Between a belt idler and the fork that carries it, something must keep the idler in the middle while it turns. The idler is 26 mm wide, with a ball bearing flush in each face; the inner rings stand still on a 12 mm axle. An inner ring's face reaches out to 17.1 mm diameter, and the turning outer ring begins just beyond it. The fork's slot is 30.3 mm wide, and about 0.15 mm of play is wanted at each side. The belt loads the idler squarely, so side forces are small. Six go into each machine, 1200 a year.

A plain ring on the axle at each side does the job. Slot less idler leaves 4.3 mm, and 0.3 of that is play, so each ring is 2.0 thick.

The outside is 16. That covers most of the inner ring's face and stays 0.5 inside its edge all round, so the ring can't rub on the turning outer ring. The bore is 12.2, which slides over the axle by hand during assembly.

I turn it from C45 bar and black it. Both faces come square to the bore, and the thickness, the one size that matters, is set at parting off. It has no chamfers, because at 2 mm they would eat into the contact face.

The model, in build123d:

```python
"""Idler spacer."""

from build123d import *

LEAD_IN = 0.5
PULLEY_W = 26
FORK_GAP = 30


def outline(plane, *points):
    """A polygon; a third number rounds that corner."""
    with BuildSketch(plane) as sketch:
        Polygon(*(p[:2] for p in points), align=None)
        for p in points:
            if len(p) > 2:
                fillet(sketch.vertices().sort_by_distance((*p[:2], 0))[0], p[2])
    return sketch.sketch


def stepped(start, outside, inside=None, edge=LEAD_IN):
    """Half section of a round piece from steps (diameter, up to z), its outer corners chamfered."""
    def run(steps):
        starts = [start] + [z for _, z in steps]
        return [Vector(d / 2, z) for (d, end), first in zip(steps, starts) for z in (first, end)]

    ring = run(outside) + run(inside or [(0, outside[-1][1])])[::-1]
    points = []
    for before, at, after in zip(ring[-1:] + ring, ring, ring[1:] + ring[:1]):
        a, b = at - before, after - at
        broken = edge and at.X and a.cross(b).Z > 0 and min(a.length, b.length) > 2.2 * edge
        points += [at - a.normalized() * edge, at + b.normalized() * edge] if broken else [at]
    return outline(Plane.XZ, *((p.X, p.Y) for p in points))


height = (FORK_GAP - PULLEY_W) / 2
with BuildPart() as spacer:
    revolve(stepped(0, [(16, height)], [(12.2, height)], 0))

result = spacer.part
```
